- Steadies the top of a lift column through a crosspiece, and holds the fixed end of the lift's cable chain.
- Datum: middle of the post's foot, on the deck; x points away from the carousel, y toward the column.
- Deck below: 5.5 mm holes at y -7.5 and 7.5.
- Crosspiece above: underside 599 mm up, with the same holes.
- Chain bracket: seats in the plane y 15; 3.2 mm holes at x -5, 167.5 and 179.5 up.
- Cable clip: same plane, M4 screw at x 5, 121 up.
- Room: the turning platter's rim at x -23, the hood's bottom flange at x 22.
- Load: the 30 N handler hangs 99 mm beyond the lift's screw and tips the column. That is 30 x 99 / 599 = 5 N along y at the top. Any lean uses up the 0.46 mm a side within which plates are fetched.
- Indoor air; 150 a year.

A plain bar is enough here, so the post is sawn from 30 x 20 mm flat bar in 6061-T6 and keeps its stock section. Only the ends are milled, to 599 mm, so that the crosspiece lies level.

The 30 mm side runs along y, in line with the load. Even as a free-standing cantilever the post would give only 5 x 599³ / (3 x 69,000 x 45,000) = 0.12 mm at the top. Turned by 90 degrees it would give 2.25 times as much.

Each end has two M5 threads, 15 mm apart along y, so the joints resist tipping in the direction of the load. They are 12 mm deep at the foot and 14 mm at the top.

The face toward the column carries the cables: two M3 threads for the chain bracket and one M4 for the clip. All are tapped straight into the bar, which saves a separate bracket.

The part in OpenSCAD (millimetres):

```openscad
// Post.

$fn = 96;

BASE_TOP = 119;
DECK_T = 10;
DECK_TOP = BASE_TOP + DECK_T;
POST_X = 278;
POST_T = 20;
POST_H = 599;
POST_W = 30;
POST_SCREWS = [-7.5, 7.5];
CLIP_X = 283;
CLIP_Z = 250;
CHAIN_X = 273;
CHAIN_FOOT = 290;          // the fixed end
CHAIN_HOLES = [6.5, 18.5]; // the screws, from either end
THREAD_PITCH = [[2, 0.4], [3, 0.5], [4, 0.7], [5, 0.8], [6, 1]];
eps = 0.01;

// A hole down from the origin, into a face that looks toward +z.
module drill(d, depth) {
    translate([0, 0, -depth])
        cylinder(d = d, h = depth + eps);
}

module tap(m, depth) {
    pitch = lookup(m, THREAD_PITCH);
    drill(m, depth);
    drill(m - pitch, depth + 3 * pitch);
}

module post() {
    difference() {
        translate([-POST_T / 2, -POST_W / 2, 0])
            cube([POST_T, POST_W, POST_H]);

        for (y = POST_SCREWS) {
            translate([0, y, 0])
                rotate([180, 0, 0])
                    tap(5, 12);
            translate([0, y, POST_H])
                tap(5, 14);
        }

        translate([CLIP_X - POST_X, POST_W / 2, CLIP_Z - DECK_TOP])
            rotate([-90, 0, 0])
                tap(4, 9);

        for (z = CHAIN_HOLES)
            translate([CHAIN_X - POST_X, POST_W / 2, CHAIN_FOOT + z - DECK_TOP])
                rotate([-90, 0, 0])
                    tap(3, 7);
    }
}

post();
```
